A motor's front bearing sits in an aluminium hub and must not slide out when the shaft is pushed inward with 490 N. Design what holds it.

Let z = 0 be the exposed face of the bearing, positive away from it. The outer ring's face spans 54 to 62 mm diameter; nothing may touch the seal or the inner ring within it. The hub's face lies at z = -0.2. Four M4 screws come through the hub from the far side, on a 72 mm circle at 90° spacing, and their tips reach z = 4. A 40 mm shaft collar turns in the middle. The rotor, 77.5 mm across, begins at z = 7. Plastic winding parts stand outside 40.8 mm radius.

The space is dry, at about 100 °C. Annual need: 20,000.

With the screws coming from behind the hub, this piece can be both clamp and nut: a flat steel ring with four M4 threads. Its bore is pierced and its outside blanked from S355; then it is drilled and tapped in a jig and zinc plated. The 3.3 mm tapping holes are not pierced, as they are narrower than the steel is thick and lie only 2.35 mm from the edge.

Thickness is 4 mm. That gives the screws one diameter of thread and ends flush with their tips, 3 mm short of the rotor. The push puts 490/4 = 123 N on each screw, a small load for M4.

The bore is 54 mm, so the ring bears on the whole face of the outer ring and stays off the seal; the shaft's collar has 7 mm of room on each side. The outside is 80 mm. That leaves 2 mm of metal beyond the threads and 0.8 mm to the winding parts. Because the hub lies 0.2 mm lower than the bearing, the ring always clamps the bearing first.

The model, in CadQuery:

```python
"""Bearing retainer."""

import cadquery as cq

RETAINER_D = 80
RETAINER_BORE = 54
RETAINER_T = 4
RETAINER_PCD = 72

retainer = (
    cq.Workplane("XY")
    .circle(RETAINER_D / 2)
    .circle(RETAINER_BORE / 2)
    .polarArray(RETAINER_PCD / 2, 45, 360, 4)
    .circle(4 / 2)  # M4
    .extrude(RETAINER_T)
)

result = retainer
```
